- Closes the computer room of a helicopter pod against rain and dust at 70 m/s; must come off for service.
- Datum: middle of the front edge, on the housing's flat rim; u runs rearward along the rim, v sideways (mm). The rim falls 17° to the rear.
- Opening: half-width 55 from u 8 to 32, 52 at u 65, 34.5 at u 97, 11 at its end, u 114.
- Outer edge of the rim: half-width 62 from u 0 to 33, 58.5 at u 67, 39.7 at u 103, 13 at its end, u 123; its corners are rounded to 20.
- Twelve M2.5 threads in the rim, at u / ±v: 3.6/20, 6.3/58.5, 27.7/58.5, 62.2/55.5, 96.5/39.3, 118.7/10.
- Seal: soft silicone sheet, 1.5 thick, to be squeezed by about a quarter.
- Ahead, another cover ends in an upright face at u 0.
- On both sides, from u 0 to 23, a rail on the housing's flank rises above the rim; its upright inner face is at v ±62.
- Air pressure up to 2.9 kPa; -30 to +45 °C.
- Yearly need: 100.

The seal decides the underside. A recess 1.15 mm deep holds the 1.5 mm sheet, and a lip around it, 0.8 mm wide or more, stops on the rim. The squeeze is then 0.35 / 1.5 = 23%, however hard the twelve screws are tightened.

I mill the cover from 6061-T6 plate. It is 7.7 mm thick at the rim, so it stays stiff between screws up to about 40 mm apart. Over the opening it is hollowed by 4.7 mm, which leaves a 3 mm skin. Seven outside grooves, 6 mm wide and 1.5 mm deep, still leave 1.5 mm under them. A raised pad of 32 x 70 mm near the front is hollowed to the same 3 mm.

The edges are upright in the pod, not square to the sloping plate. The front edge therefore runs parallel to the next cover's face, 0.3 mm from it. The screw holes are 2.7 mm and go straight through.

The space between the side rails is 124 mm wide. A cover of that width would have no play and could jam, so each side stands 0.2 mm in, at v ±61.8 from the front edge to u 33. That makes the cover 123.6 mm wide. The lip is 0.8 mm wide there and still stops on the rim.

The part in FreeCAD (millimetres):

```python
"""Rear cover."""

import FreeCAD as App
import Part
from FreeCAD import Vector
from math import cos, radians, sin, tan

CLEAR = {1.6: 1.8, 2: 2.2, 2.5: 2.7, 3: 3.4, 4: 4.5}
GASKET = 1.15
GASKET_LIP = 1
RECESS_R = 3.2
HALF_W = 62
RIM_Z = 144
BREAK_X = -76
TOP_SLOPE = 17
HULL_R = 20
FIN_ROOT = [(-194, 13), (-174.5, 39.7), (-140, 58.5), (-108, HALF_W), (-88, HALF_W), (-40, 45.5)]
FIN_TIP = [(-197, 14), (-177.5, 42), (-143, 63), (-120, 66.5), (-88, 66), (-42, 47.5)]
TAIL_ROOM, ROOM_R = [(-185, 11), (-169, 34.5), (-138, 52), (-107, 55), (-83.5, 55)], 8.5
COVER_T, COVER_HOLLOW, COVER_GAP = 7.7, 4.7, 0.3
COVER_PLAY = 0.2  # to the rail on each side; the lip is narrower by as much there
COVER_PLAN = [*FIN_TIP[:2], (-140.5, 60), (-108, HALF_W - COVER_PLAY), (BREAK_X - COVER_GAP, HALF_W - COVER_PLAY)]
COVER_SCREWS = [(-189.5, 10), (-168.3, 39.3), (-135.5, 55.5), (-102.5, 58.5), (-82, 58.5)]
BULKHEAD_SCREW_X, BULKHEAD_SCREW_Y = (-79.4, -72.2), 20  # the two screws at the front edge; only the first x is this cover's, the second is the next cover's
COVER_GROOVES, COVER_GROOVE_PITCH, COVER_GROOVE_W, COVER_GROOVE_DEPTH, COVER_GROOVE_END = 7, 12, 6, 1.5, -42
COVER_PAD_X, COVER_PAD_L, COVER_PAD_W, COVER_PAD_H = -22, 32, 70, 1.2


def mirrored(half):
    return [*half, *[(x, -y) for x, y in reversed(half)]]


def outline(points, radii, by=0):
    """A face through the points of a convex outline, set in by a distance, each corner rounded to its radius."""
    corners = []
    for i, (x, y) in enumerate(points):
        corner = Vector(x, y, 0)
        back = (Vector(*points[i - 1], 0) - corner).normalize()
        ahead = (Vector(*points[(i + 1) % len(points)], 0) - corner).normalize()
        half = back.getAngle(ahead) / 2
        corner = corner + (back + ahead) * (by / sin(2 * half))
        reach = radii[i] / tan(half)
        middle = corner + (back + ahead).normalize() * (radii[i] / sin(half) - radii[i])
        corners.append((corner + back * reach, middle, corner + ahead * reach))
    edges = []
    for i, (start, middle, end) in enumerate(corners):
        if radii[i]:
            edges.append(Part.Arc(start, middle, end).toShape())
        edges.append(Part.LineSegment(end, corners[(i + 1) % len(corners)][0]).toShape())
    return Part.Face(Part.Wire(edges))


def oblong(x0, x1, y0, y1, radius=0):
    return outline([(x0, y0), (x1, y0), (x1, y1), (x0, y1)], [radius] * 4)


def slot(x0, x1, y, width):
    r = width / 2
    a, b = Vector(x0 + r, y - r, 0), Vector(x1 - r, y - r, 0)
    c, d = Vector(x1 - r, y + r, 0), Vector(x0 + r, y + r, 0)
    return Part.Face(Part.Wire([
        Part.LineSegment(a, b).toShape(),
        Part.Arc(b, Vector(x1, y, 0), c).toShape(),
        Part.LineSegment(c, d).toShape(),
        Part.Arc(d, Vector(x0, y, 0), a).toShape(),
    ]))


def layer(face, z0, z1):
    """Extrudes the face between two heights."""
    return face.translated(Vector(0, 0, z0)).extrude(Vector(0, 0, z1 - z0))


SLOPE = App.Placement(Vector(BREAK_X, 0, RIM_Z), App.Rotation(Vector(0, 1, 0), -TOP_SLOPE))


def on_slope(points):
    return [((x - BREAK_X) / cos(radians(TOP_SLOPE)), y) for x, y in points]


COVER_HOLES = on_slope(mirrored([*COVER_SCREWS, (BULKHEAD_SCREW_X[0], BULKHEAD_SCREW_Y)]))


def hull_plan(half, taper=0, front_r=0):
    """An outline of the tail, round at every corner but the two at the front, which have their own radius."""
    rear = [HULL_R - taper] * (len(half) - 1)
    return outline(mirrored(half), [*rear, front_r, front_r, *rear], taper)


def rear_recess():
    """The room for the gasket, inside the cover's lip."""
    return hull_plan(on_slope([*FIN_ROOT[:4], (BREAK_X - COVER_GAP, HALF_W)]), GASKET_LIP, RECESS_R)


def cover_pad(by, radius):
    half_l, half_w = COVER_PAD_L / 2 - by, COVER_PAD_W / 2 - by
    return oblong(COVER_PAD_X - half_l, COVER_PAD_X + half_l, -half_w, half_w, radius)


def make_rear_cover():
    """Stands on z = 0, the plane of the rim, with its origin at the datum; x runs forward, so x = -u, and y = v.

    Its sides are plumb in the pod. Outlines and screws are listed along the pod's level x, where the datum is BREAK_X.
    """
    top = COVER_T
    cover = layer(hull_plan(COVER_PLAN), 80, 180).transformed(SLOPE.inverse().toMatrix())
    cover = cover.common(Part.makeBox(170, 140, top, Vector(-150, -70, 0)))
    cover = cover.fuse(layer(cover_pad(0, 3), top, top + COVER_PAD_H)).removeSplitter()
    for y, start in cover_grooves():
        cover = cover.cut(layer(slot(start, COVER_GROOVE_END, y, COVER_GROOVE_W), top - COVER_GROOVE_DEPTH, top))
    cover = cover.cut(layer(rear_recess(), 0, GASKET))
    cover = cover.cut(layer(outline(on_slope(mirrored(TAIL_ROOM)), [ROOM_R] * (2 * len(TAIL_ROOM))), 0, COVER_HOLLOW))
    cover = cover.cut(layer(cover_pad(COVER_T - COVER_HOLLOW, ROOM_R), 0, COVER_HOLLOW + COVER_PAD_H))
    for x, y in COVER_HOLES:
        cover = cover.cut(Part.makeCylinder(CLEAR[2.5] / 2, top, Vector(x, y, 0)))
    return cover.removeSplitter()


def cover_grooves():
    """Each groove of the rear cover: its y and its rear end, which follows the tail."""
    ys = [(k - COVER_GROOVES // 2) * COVER_GROOVE_PITCH for k in range(COVER_GROOVES)]
    return [(y, -114 + round(y * y / 60)) for y in ys]


result = make_rear_cover()
Part.show(result)
```
